Where the stem of a garden tap leaves the body, something has to stop water creeping up it. Heights are in mm from the neck's flat top face.

- The stem is 9 mm across, turns 2.4 times and slides 6 mm. Its upper end, 8.4 mm across the corners, goes through the seal first.
- The seal rests on the neck's top and on a steel washer flush with it.
- A nut screws down over it. When tight, its inside is 20.64 mm across up to 0.9, then 19.7 mm up to 1.6; from there a 25° roof rises to a 9.2 mm hole. This room holds 676 mm³.
- The nut's 19.7 mm bore must pass over the seal freely.
- Opening the tap hard pushes the steel washer up against the seal, which must hardly give.
- Water is at 8.6 bar and up to 70 °C. The yearly need is 200,000.

Rubber hardly changes volume, so I make the ring too tall and too narrow for its room but equal to it in volume: 676 mm³. The nut squeezes it by 0.55 mm, it spreads to the walls, and no void is left for it to move into when the steel washer pushes up.

The top is a 25° cone like the nut's roof, with a 1.4 mm flat round the hole, so the squeeze is the same height over the whole cone. The ring stands 2.5 mm high at its edge and 4.1 mm at the hole. It is 18 mm across, about 18.2 mm once stretched on the stem, and still passes the 19.7 mm bore. The 8.6 mm hole clears the stem's corners and grips the 9 mm shank.

It is compression moulded in nitrile. The mould parts at the flat face, which keeps the flash line off the bore, where the seal slides.

The part in CadQuery (millimetres):

```python
"""Packing. Its free shape, a cone like the nut's roof. Squeezed, it spreads to the nut's bore and fills the gland, so it backs the open stop solidly."""

from math import radians, tan
import cadquery as cq

NECK_TOP = 30
PACKING_D, PACKING_HOLE, PACKING_LAND = 18, 8.6, 1.4  # free sizes; on the shank it swells to 18.2 and still passes the nut's thread
PACKING_SQUEEZE = 0.55
NUT_Z = 25.8
NUT_BORE = 19.7
ROOF_RIM = 5.8
ROOF_CONE = 25
ROOF_SLOPE = tan(radians(ROOF_CONE))

outside, hole, tip = PACKING_D / 2, PACKING_HOLE / 2, PACKING_HOLE / 2 + PACKING_LAND
rim = NUT_Z + ROOF_RIM + (NUT_BORE / 2 - outside) * ROOF_SLOPE - NECK_TOP + PACKING_SQUEEZE
top = rim + (outside - tip) * ROOF_SLOPE
packing = (
    cq.Workplane("XZ")
    .polyline([(hole, 0), (outside, 0), (outside, rim), (tip, top), (hole, top)])
    .close()
    .revolve(360, (0, 0), (0, 1))
)

result = packing
```
